A micro gearmotor winds a robot leg's tendon and must be fixed to the body plate. Origin on the spool's axis in the middle of its groove; y along the axis, z up.

- Plate top at z -15 mm, with M2.5 inserts at x ±10.4 mm, y -21 mm, for 6 mm long screws.
- Gearmotor: front face 12 x 10 mm at y -13.5 mm, body back to y -41 mm. Two M1.6 threads, 2.2 mm deep, at x ±4.5 mm, for 3 mm long screws. A 3.9 mm boss surrounds the 3 mm shaft.
- The spool's hub begins at y -10 mm. A leg's mounting tab begins 20.8 mm to one side.
- The motor's wires leave at its rear.
- Load at the motor's face: 45 N sideways from the tendon, and 0.25 N m of torque.

Make 40 a year.

A sideways pull of 45 N, 15 mm above the plate, loads the foot screws with 45 x 15 / 20.8 = 32 N, and the motor's torque adds 12 N. That is little for two M2.5 screws, so a PETG print will do.

The bracket is a block 16 mm wide with an open channel for the motor. The channel's sides leave 0.1 mm each and stop the gearbox turning, so the small M1.6 screws mainly hold it forward. It is open at the top and rear for the motor and its wires.

The front wall is 1.3 mm thick. With 3 mm screws that leaves 1.7 mm in the motor's thread without reaching its bottom. A 4.2 mm hole clears the shaft's boss, and 2.2 mm remain to the spool.

Feet 2.4 mm thick spread to 26 mm for the screws. The bracket prints standing on them, without support.

CAD program (OpenSCAD, mm):

```openscad
// Motor bracket. Origin: the spool's middle. Takes the 12 x 10 mm face of a micro gearmotor.

$fn = 96;
eps = 0.01;

PLATE_Z = 42;
PLATE_T = 8;
DECK = PLATE_Z + PLATE_T;
WINCH_Z = 65;
N20 = [12, 10, 12.5, 15];                   // 1000:1 micro gearmotor: width, height, gearbox, motor
N20_FACE_Y = -13.5;
N20_PITCH = 9;
N20_BACK_Y = N20_FACE_Y - N20[2] - N20[3];
BRACKET_W = 16;
FOOT_W = 26;
FOOT_T = 2.4;
FOOT_PITCH = 20.8;
BRACKET_WALL = 1.3;
FOOT_Y = -21;
FOOT_L = 9;
CLEAR_M1_6 = 1.8;
CLEAR_M2_5 = 2.9;

base = DECK - WINCH_Z;

module block(x, y, z) {
    translate([x[0], y[0], z[0]])
        cube([x[1] - x[0], y[1] - y[0], z[1] - z[0]]);
}

// A through hole, down from the face at z = 0.
module hole(d, depth) {
    translate([0, 0, -depth - eps])
        cylinder(d = d, h = depth + 2 * eps);
}

difference() {
    union() {
        block([-BRACKET_W / 2, BRACKET_W / 2], [N20_BACK_Y, N20_FACE_Y + BRACKET_WALL], [base, N20[1] / 2]);
        block([-FOOT_W / 2, FOOT_W / 2], [FOOT_Y - FOOT_L / 2, FOOT_Y + FOOT_L / 2], [base, base + FOOT_T]);
    }
    block([-N20[0] / 2 - 0.1, N20[0] / 2 + 0.1], [N20_BACK_Y - eps, N20_FACE_Y], [-N20[1] / 2, N20[1]]);

    translate([0, N20_FACE_Y + BRACKET_WALL, 0])
        rotate([-90, 0, 0]) {
            hole(4.2, BRACKET_WALL);
            for (s = [-1, 1])
                translate([s * N20_PITCH / 2, 0, 0])
                    hole(CLEAR_M1_6, BRACKET_WALL);
        }

    for (s = [-1, 1])
        translate([s * FOOT_PITCH / 2, FOOT_Y, base + FOOT_T])
            hole(CLEAR_M2_5, FOOT_T);
}
```
